One plate has to serve two places in a lifting chain. In the moving links it works in pairs, each pair in a 6.7 mm wide space, and swings on two 7.92 mm hardened pins; a taut link should bring their centres to 19.05 mm, within 0.3 %. In the fixed links it sits singly in a 3.4 mm space, slips over two such pins already held 19.05 mm apart, and should start to pull before they spread by more than about 0.01 mm. At the chain's ends its hole takes a 7.94 mm pin. Loads are 2.6 kN in a moving link and up to 5.5 kN in a fixed one. Its ends may reach 9.5 mm from a pin's centre, and at full fold a neighbour comes within 7.4 mm of its centreline at mid-length. Rain, dust and occasional oil are normal. The yearly need is 13.9 million.

The hole spacing settles this plate. It must slide on its pins, so the holes are 8.03 mm, with 0.11 mm of play. Under tension the pins bear on the far sides of the holes, so the holes stand closer than the pins, at 18.95 mm. Their far sides then span 26.98 mm, against 26.97 mm over two fixed pins. In a fixed link the plate pulls after 0.01 mm, give or take 0.035 mm for the bores, so the tightest must be pushed on; in a moving link it gives a taut pitch of 19.06 mm.

Strip of 3.2 mm lets a pair fit the 6.7 mm space and a single plate the 3.4 mm one. The steel is 42CrMo4, hardened to about 45 HRC. Bearing pressure in a moving link is 2,600 / (3.2 x 7.92) = 103 MPa, and 5.5 kN puts 176 MPa on the section beside a hole.

Both bores are shaved in one stroke of the die, which gives a smooth bearing without reaming. The 17.8 mm high ends and 14.4 mm waist stay clear of the neighbours.

CAD program (CadQuery, mm):

```python
"""Inner plate."""

import math

import cadquery as cq

PITCH = 19.05
PIN_D = 7.92  # the standard's pin
PLATE_H = 17.8
WAIST = 14.4
PLATE_T = 3.2  # standard strip of this size
EDGE_R = 0.4  # die roll of the outline, on one face
MOUTH_R = 0.2  # die roll of the holes, on the other face
FREE_HOLE = 8.03  # running fit on the pin, with room for the quench's distortion
TAKE_UP = 0.01  # what the pins of a fixed link spread before this plate bears
FREE_SPACING = PITCH - (FREE_HOLE - PIN_D) + TAKE_UP  # free holes stand closer by their play, so the taut chain keeps its pitch
LOBE_R = PLATE_H / 2
WAIST_R = ((PITCH / 2) ** 2 + (WAIST / 2) ** 2 - LOBE_R**2) / (PLATE_H - WAIST)  # tangent to both lobes
hole = FREE_HOLE
spacing = FREE_SPACING

angle = math.atan2(WAIST / 2 + WAIST_R, -PITCH / 2)
x, y = PITCH / 2 + LOBE_R * math.cos(angle), LOBE_R * math.sin(angle)
plate = (
    cq.Workplane("XY")
    .moveTo(x, -y)
    .threePointArc((PITCH / 2 + LOBE_R, 0), (x, y))
    .threePointArc((0, WAIST / 2), (-x, y))
    .threePointArc((-PITCH / 2 - LOBE_R, 0), (-x, -y))
    .threePointArc((0, -WAIST / 2), (x, -y))
    .close()
    .extrude(PLATE_T)
    .faces(">Z")
    .edges()
    .fillet(EDGE_R)
)
plate = (
    plate.faces(">Z")
    .workplane(origin=(0, 0, 0))
    .rarray(spacing, 1, 2, 1)
    .hole(hole)
)
plate = plate.faces("<Z").edges(cq.selectors.RadiusNthSelector(0)).fillet(MOUTH_R)

result = plate
```
